Customers of a hired linear axis push their drive's 14 mm shaft, with its 5 x 5 mm key, into this part from either side, and it passes up to 16 N m to a belt pulley. From its middle, the pulley fills 10.5 mm each way with a 28 mm H7 bore and an 8 x 7 x 18 mm key whose keyway floor lies 17.3 mm from the axis; two bearings of 25 x 42 x 9 mm start 14 mm out; and beyond them the housing closes to a 26 mm hole that ends 26 mm out. The belt pulls across the axis with up to 1,760 N, drives are changed at every hire, there is workshop dust, and the shop makes 600 a year.

At a 7 mm radius, 16 N m puts 2,290 N on the drive's key, and the bore sees many shafts. That calls for steel, and stainless 303 machines well and needs no plating on its fits. The hub is turned, and its seats are ground.

The pulley seat measures 28.05 mm, so a warmed pulley shrinks on and stops against a 32 mm collar. The bearings stand on shoulders of 27.5 mm, with run-outs for the grinding wheel.

The two keys lie on opposite sides, to save wall. The pulley's keyseat leaves 3 mm over the bore, and the drive's keyway leaves 2.7 mm under the bearing's run-out. The drive's keyway runs right through, so both ends serve alike. At 51.6 mm long, the hub ends 0.2 mm inside the housing's 26 mm hole on each side. Shrinking closes the bore a little, so it is honed to 14 H7 afterwards.

CAD program (build123d, mm):

```python
"""Hub."""

from build123d import *

LEAD_IN = 0.5  # chamfer at bores, seats and shaft ends
BEAM_W = 60
LIP_T = 4
PULLEY_W = 18
FLANGE_T = 1
RIM_H = 0.5
BOSS = PULLEY_W / 2 + FLANGE_T + RIM_H  # the pulley's faces, from its middle
BEARING_BORE = 25
SHOULDER_D, SHOULDER_AT = 27.5, 14  # the bearings' inner rings stand on these
END_FLOAT = 0.2  # a side
HUB_L = BEAM_W - 2 * (LIP_T + END_FLOAT)
JOURNAL_D = BEARING_BORE + 0.01  # k5
PULLEY_BORE = 28  # H7
SEAT_D = PULLEY_BORE + 0.05  # u6: the pulley is shrunk on at 150 C
COLLAR_D, COLLAR_W = 32, 2  # the pulley stops on it
UNDERCUT_D, UNDERCUT_W = 24.6, 1.2  # the grinding wheel's run-out
DRIVE_BORE = 14  # H7, for a motor's or gearbox's shaft; sized last, by honing, once the pulley is shrunk on
DRIVE_KEY_W, DRIVE_KEY_TO = 5, 9.3  # DIN 6885-1, for the 5 x 5 key that such a shaft comes with
DISH_D, DISH_T = 20, 0.8  # seats the shaft's shoulder, or the washer of its end screw
KEY_W = 8
KEY_H = 7
KEY_L = 18
KEY_AT = 10


def hub_end():
    """Radius and height of the hub's upper end, from the bearing's shoulder round to the bore."""
    shoulder, end = SHOULDER_D / 2, HUB_L / 2
    return [(shoulder, SHOULDER_AT), (UNDERCUT_D / 2, SHOULDER_AT), (UNDERCUT_D / 2, SHOULDER_AT + UNDERCUT_W),
            (JOURNAL_D / 2, SHOULDER_AT + UNDERCUT_W), (JOURNAL_D / 2, end - LEAD_IN), (JOURNAL_D / 2 - LEAD_IN, end),
            (DISH_D / 2, end), (DISH_D / 2, end - DISH_T), (DRIVE_BORE / 2 + LEAD_IN, end - DISH_T), (DRIVE_BORE / 2, end - DISH_T - LEAD_IN)]


upper, shoulder, seat = hub_end(), SHOULDER_D / 2, SEAT_D / 2
middle = [(shoulder, -BOSS - COLLAR_W), (COLLAR_D / 2, -BOSS - COLLAR_W), (COLLAR_D / 2, -BOSS), (shoulder, -BOSS),  # collar
          (shoulder, UNDERCUT_W - BOSS), (seat, UNDERCUT_W - BOSS), (seat, BOSS - 2 * LEAD_IN), (shoulder, BOSS)]  # run-out, seat and its lead-in
with BuildPart() as hub:
    with BuildSketch(Plane.XZ):
        Polygon(*middle, *upper, *[(r, -z) for r, z in reversed(upper)], align=None)
    revolve(axis=Axis.Z)
    with Locations((DRIVE_KEY_TO / 2, 0, 0)):
        Box(DRIVE_KEY_TO, DRIVE_KEY_W, HUB_L, mode=Mode.SUBTRACT)
    with BuildSketch(Plane.YZ.offset(-KEY_AT)):  # the pulley's keyseat, opposite the drive's keyway
        SlotOverall(KEY_L, KEY_W, rotation=90)
    extrude(amount=-KEY_H, mode=Mode.SUBTRACT)

result = hub.part
```
